- Mounts a 300 W servo motor in a robot's upper arm and lets the fitter tension its belt.
- Datum: motor axis; y runs along the arm toward the driven pulley, 165 mm away.
- Motor: 60 mm frame, pilot 50 across and 2.5 high, four 4.5 mm holes on a 70 circle at 45°. Its body hangs through a window in the arm, 66 wide in x.
- Arm: flat milled face round that window, with four M4 threads at x = ±39, y = ±20.
- The motor's pulley begins 14 mm from the motor's face, on the far side of the plate.
- The belt needs 1 mm of travel each way along y, then has to stay put under 120 N.
- Motor torque: 1.6 N m peak.
- Dry, behind a cover; 4,000 a year.

A flat plate does it all: locate the motor, bridge the window and slide. I laser cut it from 4 mm S235, tap it and zinc plate it.

It measures 90 × 60 mm with 12 mm corners, so 12 mm rests on the arm at each side of the 66 mm window. The pilot hole is 50.3 mm.

The motor's screws come from behind, through its flange, into four M4 threads in the plate. Four millimetres of steel gives nearly six turns of thread, so no nuts are needed where nobody could hold them.

The four holes for the arm's screws are slots, 4.5 mm wide and 6.5 mm long along the belt. That is the 1 mm each way. The fitter pulls the motor down, tightens four M4, and friction holds the 120 N. Plate and screw heads together stand 8 mm high, inside the 14 mm before the pulley.

CAD program (build123d, mm):

```python
"""J3 motor plate."""

import math
from collections import namedtuple
from build123d import *

LEAD = 0.5
EDGE_BREAK = 0.4
PITCH = {3: 0.5, 4: 0.7, 5: 0.8, 6: 1, 8: 1.25, 16: 1.5}
CLEAR = {3: 3.4, 4: 4.5, 5: 5.5, 6: 6.6, 8: 9, 10: 11}
Motor = namedtuple("Motor", "watts holds frame stator brake encoder pilot circle screw flange collar shoulder shaft end grams")
MOTOR_300 = Motor(300, 1.3, 60, 46, 33, 26, 50, 70, 4, 7, 14, 14, 11, 25, (620, 260, 340, 70))
J3_PLATE = (90, 60)
J3_PLATE_SCREWS = (78, 40)
J3_PLATE_THICK = 4
TENSION = 2


def polar(r, angle):
    return r * math.cos(math.radians(angle)), r * math.sin(math.radians(angle))


def ring(d, count, start=0.0):
    """Points on a bolt circle."""
    return tuple(polar(d / 2, start + 360 * k / count) for k in range(count))


def corners(width, height):
    return tuple((sx * width / 2, sy * height / 2) for sx, sy in ((1, 1), (-1, 1), (-1, -1), (1, -1)))


def oblong(width, height, r, x=0.0, y=0.0):
    """The circles of a rounded rectangle."""
    return tuple((x + u, y + v, r) for u, v in corners(width - 2 * r, height - 2 * r))


def rise(run, angle):
    return run * math.tan(math.radians(angle))


def contour(circles, inset=0.0):
    """Centre, radius, first and last angle of each arc of the outline round the circles."""
    angles = [math.degrees(math.atan2(b[1] - a[1], b[0] - a[0]) - math.acos((a[2] - b[2]) / math.dist(a[:2], b[:2]))) for a, b in zip(circles, (*circles[1:], circles[0]))]
    return [(x, y, r - inset, angles[k - 1], angles[k - 1] + (angles[k] - angles[k - 1]) % 360) for k, (x, y, r) in enumerate(circles)]


def outline(circles, inset=0.0):
    """The sketch that is drawn round the circles."""
    with BuildSketch() as sketch:
        if len(circles) == 1:
            with Locations(circles[0][:2]):
                Circle(circles[0][2] - inset)
        else:
            arcs = [[Vector(x, y) + polar(r, a) for a in (first, (first + last) / 2, last)] for x, y, r, first, last in contour(circles, inset)]
            with BuildLine():
                for before, arc in zip((arcs[-1], *arcs), arcs):
                    Line(before[2], arc[0])
                    ThreePointArc(*arc)
            make_face()
    return sketch.sketch


def disc(d, x=0.0, y=0.0):
    return outline(((x, y, d / 2),))


def polygon(points, radius=0.0):
    """A closed sketch through the points, its corners rounded by radius."""
    if sum(a[0] * b[1] - a[1] * b[0] for a, b in zip(points, (*points[1:], points[0]))) < 0:
        points = points[::-1]
    with BuildSketch() as sketch:
        Polygon(*points, align=None)
        if radius:
            fillet(sketch.vertices(), radius)
    return sketch.sketch


def section(points):
    """Half the section of a round piece, from (diameter, z), to revolve about Z."""
    return Plane.XZ * polygon([(d / 2, z) for d, z in points])


def top(z, x=0.0, y=0.0):
    return Plane((x, y, z), (1, 0, 0), (0, 0, 1))


def front(x, y=0.0, z=0.0):
    return Plane((x, y, z), (0, 1, 0), (1, 0, 0))


def slot(length, width, x=0.0, y=0.0, angle=0.0):
    u, v = polar((length - width) / 2, angle)
    return (x + u, y + v, width / 2), (x - u, y - v, width / 2)


def tube(bore, outside, z0, z1):
    """The section of a plain ring."""
    return section([(bore, z0), (outside, z0), (outside, z1), (bore, z1)])


CENTRE, SIDE_MILL = ((0, 0),), 20
Facing = namedtuple("Facing", "name plane circles stock")
Pocket = namedtuple("Pocket", "name plane circles depth stock")
Seat = namedtuple("Seat", "name plane d depth cored fit stock island points lead_in", defaults=(0, False, None, 0, CENTRE, True))
Spigot = namedtuple("Spigot", "name plane d outside depth")
Groove = namedtuple("Groove", "name plane d width depth")  # for an O-ring; d is its inner wall
Tick = namedtuple("Tick", "name plane length depth")  # a vee, engraved along the plane's x axis
Holes = namedtuple("Holes", "name plane points d depth reamed", defaults=(False,))
Tapped = namedtuple("Tapped", "name plane points d depth through", defaults=(False,))
SpotFace = namedtuple("SpotFace", "name plane points d depth")
BackFace = namedtuple("BackFace", "name plane d through depth")  # it looks away from the spindle, and is reached through a bore
Flank = namedtuple("Flank", "name plane length depth stock")  # an upright face along the plane's x axis, open toward its +y
BackCone = namedtuple("BackCone", "name plane points d length angle")  # a lead-in at the far mouth of holes; that mouth lies on the plane
Mouth = namedtuple("Mouth", "name plane d")  # a chamfer on the near mouth of a hole
Bevel = namedtuple("Bevel", "name plane length")  # a chamfer on an edge along the plane's x axis, open toward its +y


def tap_drill(cut):
    """Diameter and depth of the hole under a thread."""
    return round(cut.d - PITCH[cut.d], 2), cut.depth + (0 if cut.through else 2 * PITCH[cut.d])


def cutter(cut):
    """What one feature takes away, on its own plane."""
    with BuildPart() as part:
        match cut:
            case Facing():
                extrude(outline(cut.circles, -3), cut.stock + 1)
            case Pocket():
                extrude(outline(cut.circles), -cut.depth)
            case Flank():
                extrude(outline(slot(cut.length + SIDE_MILL, SIDE_MILL, 0, SIDE_MILL / 2)), -cut.depth)
            case Seat():
                mouth = [(cut.d, -LEAD), (cut.d + 2 * LEAD, 0)] if cut.fit and cut.lead_in else [(cut.d, 0)]
                revolve(section([(cut.island, -cut.depth), (cut.d, -cut.depth), *mouth, (cut.island, 0)]))
            case Spigot():
                revolve(section([(cut.d, -cut.depth), (cut.outside, -cut.depth), (cut.outside, 0), (cut.d - 2 * LEAD, 0), (cut.d, -LEAD)]))
            case Groove():
                revolve(tube(cut.d, cut.d + 2 * cut.width, -cut.depth, 0))
            case Tick():
                extrude(front(0) * polygon([(0, -cut.depth), (cut.depth, 0), (-cut.depth, 0)]), cut.length / 2, both=True)
            case Bevel():
                extrude(front(0) * polygon([(-EDGE_BREAK - 1, 1), (1, -EDGE_BREAK - 1), (1, 1)]), cut.length / 2, both=True)
            case Mouth():
                revolve(section([(0, 0), (cut.d + 2 * LEAD, 0), (cut.d - 2 * LEAD, -2 * LEAD), (0, -2 * LEAD)]))
            case BackCone():
                extrude(disc(cut.d + 2 * rise(cut.length, cut.angle)), 2 * cut.length, taper=cut.angle)
            case Holes() | SpotFace() | BackFace():
                extrude(disc(cut.d), -cut.depth)
            case Tapped(through=True):
                extrude(disc(cut.d), -cut.depth)
            case Tapped():
                d, depth = tap_drill(cut)
                revolve(section([(0, 0), (cut.d, 0), (cut.d, -cut.depth), (d, -cut.depth), (d, -depth), (0, -depth - rise(d / 2, 20))]))
    return part.part


def machine(cuts):
    """Takes the features out of the piece that is being built."""
    for cut in cuts:
        tool = cutter(cut)
        add([cut.plane.location * Pos(*point) * tool for point in getattr(cut, "points", CENTRE)], mode=Mode.SUBTRACT)


def plate(circles, thick, openings=(), cuts=()):
    """A flat piece: an outline, the openings cut through it, and what is drilled afterwards."""
    with BuildPart() as part:
        extrude(outline(circles), thick)
        for opening in openings:
            extrude(outline(opening), thick, mode=Mode.SUBTRACT)
        machine(cuts)
    return part.part


def rounds(d, points=CENTRE):
    return [((x, y, d / 2),) for x, y in points]


def motor_holes(m):
    return ring(m.circle, 4, 45)


Plate = namedtuple("Plate", "circles thick openings cuts", defaults=((),))


def motor_plate(m, circles, thick, screw, screws, angle, openings=(), cuts=()):
    """It takes a motor's pilot and screws, and slides on its own screws to tension the belt"""
    slots = [slot(CLEAR[screw] + TENSION, CLEAR[screw], x, y, angle) for x, y in screws]
    return Plate(circles, thick, [*rounds(m.pilot + 0.3), *slots, *openings], [Tapped("motor threads", top(thick), motor_holes(m), m.screw, thick, True), *cuts])


J3_MOTOR_PLATE = motor_plate(MOTOR_300, oblong(*J3_PLATE, 12), J3_PLATE_THICK, 4, corners(*J3_PLATE_SCREWS), 90)

result = plate(*J3_MOTOR_PLATE)
```
